While our robot travels, its pallet rests on two long runners on the deck, one under each outer board of the pallet. Design the runner.

- Below it lies a 3 mm aluminium deck sheet on a hollow rail. The rail's land is 30 mm wide and 1206 long, with M4 threads on its centre line at 190 and 570 mm either side of the middle. The same screws hold the sheet down.
- On top goes anti-slip tape, 25 wide and 1040 long, which must lie flat.
- The pallet's boards run along the runner for 1200 mm. They must stand clear of the deck sheet by at least 3 mm.

One runner bears up to 7.8 kN when the load is off centre. Pallets are set down from above, and dirt and grit come with them. It stays visible, so it should look tidy. 800 a year.

Pressure isn't the difficulty: 7.8 kN over the tape's 25 x 1040 mm is 0.3 MPa. What matters is height and a flat top.

I use 30 x 4 mm flat bar in aluminium 5052-H32, as wide as the land, so the load goes straight down into the rail. Four millimetres keep the pallet clear of the deck sheet. They also take a countersunk M4 head completely: the cone is 2.2 mm deep and leaves 1.8 mm of metal below it. The two inner screws lie under the tape, so their heads have to be flush.

The bar is sawn to 1214 mm, so it reaches under the pallet's boards over their full length, and then needs only four countersunk holes. It stays bare, because grit would soon scratch paint off its edges.

CAD program (FreeCAD, mm):

```python
"""Bright strip."""

import FreeCAD as App
import Part
from FreeCAD import Vector

DECK_Y = 603
BRIGHT_W = 30
BRIGHT_T = 4
BRIGHT_Y = DECK_Y + 4
BRIGHT_SCREWS = (-570, -190, 190, 570)
CLEAR = {3: 3.4, 4: 4.5, 5: 5.5, 6: 6.6, 8: 9, 10: 11, 12: 13.5}


def countersink(body, thread, points, z, depth):
    """Seats for ISO 10642 heads in a face that looks up."""
    hole_r = CLEAR[thread] / 2
    head_r = 2.24 * thread / 2
    sink = head_r - hole_r  # 90 degree head
    for x, y in points:
        shank = Part.makeCylinder(hole_r, depth - sink, Vector(x, y, z - depth))
        head = Part.makeCone(hole_r, head_r, sink, Vector(x, y, z - sink))
        body = body.cut(shank.fuse(head))
    return body


def make_bright_strip():
    strip = Part.makeBox(BRIGHT_W, 2 * BRIGHT_Y, BRIGHT_T, Vector(-BRIGHT_W / 2, -BRIGHT_Y, 0))
    strip = countersink(strip, 4, [(0, y) for y in BRIGHT_SCREWS], BRIGHT_T, BRIGHT_T)
    return strip.removeSplitter()


result = make_bright_strip()
Part.show(result)
```
